We need a short post that carries one rear corner of a mobile robot's upper body over an open slot. A laser scanner looks out through that slot from 270 mm away, so whatever stands there hides part of its view.

Heights are from the floor. The post stands on a steel cross tube, 40 mm wide, whose top is at 188. On its head goes a steel pad, 38 mm square and 10 thick, whose upper face must lie at 260; an M10 screw comes down through the pad and 2 mm beyond. A removable lid, 5 thick and with its underside at 189, slides past the post with a notch 44 mm wide.

Worst case, when a crate strikes the deck's end stop: 3,500 N down and 2,000 N sideways at 260. Dry indoor use. 300 a year.

The post has to be slim for the scanner and the lid, yet stiff sideways. A square tube does both. At 40 mm it matches the cross tube below and leaves 2 mm on each side in the lid's notch. It also leaves a 1 mm ledge round the 38 mm pad for the weld, and its hollow takes the end of the M10 screw.

The 2 mm in the notch is too little for a fillet weld at the post's foot. The lid lies only 1 mm above the cross tube, where a 4 mm fillet still stands out 3 mm, so the lid would hit it by 1 mm. The foot therefore has a 3 mm bevel all round. The weld fills the bevel and is ground flush with the post from the lid's underside up, which keeps the 2 mm.

The length follows from the heights: 260 − 10 − 188 = 62 mm.

With a 4 mm wall the section has 535 mm² and a modulus of about 5,500 mm³. Taken as a cantilever, the side load gives 2,000 N × 72 mm / 5,500 = 26 MPa, and the weight adds 3,500 / 535 = 7 MPa. If only 2 mm of the foot weld's 3 mm depth holds, the weld has 280 mm² and a modulus of about 3,200 mm³, and carries 45 + 13 = 58 MPa. Both are far below the 235 MPa at which S235 yields.

S235 welds to both neighbours without preheating. The part is two square saw cuts and the bevel, with no holes.

CAD program (CadQuery, mm):

```python
"""Rear post. z = 0 is its foot, 188 above the floor."""

import cadquery as cq

SLOT_TOP = 260
TUBE = 40
PAD_BLOCK_T = 10
SLOT_POST_WALL = 4
BRIDGE_TOP = 188
FOOT_BEVEL = 3  # takes the foot's weld, which would else hit the lid
REAR_POST_L = SLOT_TOP - PAD_BLOCK_T - BRIDGE_TOP
w = TUBE
h = TUBE
wall = SLOT_POST_WALL
length = REAR_POST_L

bore = (
    cq.Workplane("XY")
    .rect(w - 2 * wall, h - 2 * wall)
    .extrude(length)
    .edges("|Z")
    .fillet(wall)
)

tube = (
    cq.Workplane("XY")
    .rect(w, h)
    .extrude(length)
    .edges("|Z")
    .fillet(2 * wall)
    .faces("<Z")
    .edges()
    .chamfer(FOOT_BEVEL)
    .cut(bore)
)

result = tube
```
